A serving robot's face has two white film eyes, each 56 wide and 60 high, stuck on the front of a round head so that their surface has a radius of 151 mm. Each eye needs a dark pupil on top that gives a lively look and reads clearly to seated guests up to 5 m away; it gets wiped with a damp cloth, carries no load, and 10 are needed a year.

The pupil has to follow a 151 mm radius, survive wiping and look crisp. Dark PET film 0.5 mm thick bends to that curve by hand, is coloured right through and can be glued on. Ten a year are cut on the laser straight from a drawing, so no cutting die is needed.

The shape is an upright ellipse, 30 wide and 42 high. It leaves 13 mm of white at each side and 9 above and below, so the eye stays open and friendly. At 5 m, 42 mm still spans about half a degree, which is easy to see.

A plain ellipse stares. I cut a 16 mm round bite out of its lower left edge, and the white eye shows through as a glint. That needs no third piece of film and no print that could wear off. Both pupils have the bite on the same side, as if lit by one lamp.

CAD program (CadQuery, mm):

```python
"""Pupil."""

import cadquery as cq

FILM = 0.5
HEAD_D = 300
HEAD_H = 95
PUPIL = (30, 42)
GLINT_D = 16
GLINT_AT = (-10, -15)


def film(layer, outline):
    """A patch of film on the front of the head, over as many others as layer says."""
    inside = HEAD_D / 2 + layer * FILM
    return (
        cq.Workplane("XY")
        .workplane(offset=-HEAD_H / 2)
        .circle(inside + FILM)
        .circle(inside)
        .extrude(HEAD_H)
        .intersect(outline)
    )


glint = cq.Workplane("XZ").center(*GLINT_AT).circle(GLINT_D / 2).extrude(HEAD_D)
outline = (
    cq.Workplane("XZ")
    .ellipse(PUPIL[0] / 2, PUPIL[1] / 2)
    .extrude(HEAD_D)
    .cut(glint)
)

result = film(2, outline)
```
